Two push buttons on a quadcopter's dark tail work small switches on the circuit board below. That makes 200,000 a year. The user must find them at a glance and feel the click.

Take the top of the switch's plunger as z = 0, on the button's axis. The plunger is 2 mm across, moves 0.25 mm and needs 1.6 N. The switch's body, 4.5 mm square, ends at z -0.4. The circuit board floats on rubber dampers: a push can sink it by up to 0.6 mm, where posts stop it.

The shell above has a round hole of 8.35 mm at z 6.1, which widens slightly upward and ends in a raised ring at z 11.9. The collar round the hole has its underside at z 6.1 and is about 10.6 mm across there.

The button must not fall out when the aircraft is upside down. Pressing on the shell must not work the switch: allow 0.4 mm for that.

The button is a hollow cap with a stem. The stem, 2.1 mm across at its end, stands on the plunger and carries the 1.6 N straight down. The cap's skirt guides it in the hole, with about 0.14 mm of clearance a side at the bottom.

A flange 9.5 mm across keeps it in the shell. Its top lies at z 5.7, which gives the 0.4 mm under the collar that the brief asks for.

The cap ends at z 12.5, 0.6 mm above the ring. After the full 0.25 mm of travel it still stands 0.35 mm proud if the board stays still. If a hard push also sinks the board by 0.6 mm, onto its posts, the cap ends 0.25 mm below the ring. A fingertip rounded to a radius of 8 mm reaches about 0.5 mm into the hole at the cap's rim, so it can still finish the click. The top is dished by 0.25 mm.

I mould it in ABS, because ABS plates well and a bright button shows on a dark shell. The wall is about 1 mm, and 1.15 mm at the top. A solid stem would be 2.4 mm thick where it meets the top, and would leave a sink mark in the bright face. So the stem is a cross of the same width, with ribs 0.6 mm thick at the top, about half of what they meet, and 0.4 mm at the end. Even through the middle of the cross, from corner to corner, it is only 0.85 mm thick. The mould parts at the top of the flange, which keeps the gate's scar out of sight.

CAD program (CadQuery, mm):

```python
"""Button, at its height in the aircraft: the brief's z = 0 is z = 41.4 here."""

import cadquery as cq

THIN = 1.0
BUTTON_D = 8
BUTTON_TOP = 53.9
BUTTON_COLLAR = 47.5
BUTTON_LASH = 0.4
BOARD_Z = 39
BOARD_T = 0.8

r, rim, stem = BUTTON_D / 2, BUTTON_COLLAR - BUTTON_LASH, BOARD_Z + BOARD_T + 1.6

button = (
    cq.Workplane("XZ")
    .polyline([
        (0, BUTTON_TOP - 1.4), (r - 1.4, BUTTON_TOP - 1.4), (r - 1.05, BUTTON_TOP - 1.8), (r - 0.95, rim - THIN), (r + 0.75, rim - THIN), (r + 0.75, rim),
        (r + 0.04, rim), (r - 0.04, BUTTON_TOP - 0.9), (r - 0.7, BUTTON_TOP), (r - 1, BUTTON_TOP), (r - 1.3, BUTTON_TOP - 0.25), (0, BUTTON_TOP - 0.25),
    ])
    .close()
    .revolve(360, (0, 0, 0), (0, 1, 0))
)

# the stem is a cross of two ribs, thin at the top to spare the bright face a sink mark
rib = (
    cq.Workplane("XY", origin=(0, 0, stem))
    .rect(2.1, 0.4)
    .workplane(offset=BUTTON_TOP - 1.4 - stem)
    .rect(2.4, 0.6)
    .loft(ruled=True)
)
for turn in (0, 90):
    button = button.union(rib.rotate((0, 0, 0), (0, 0, 1), turn))

result = button
```
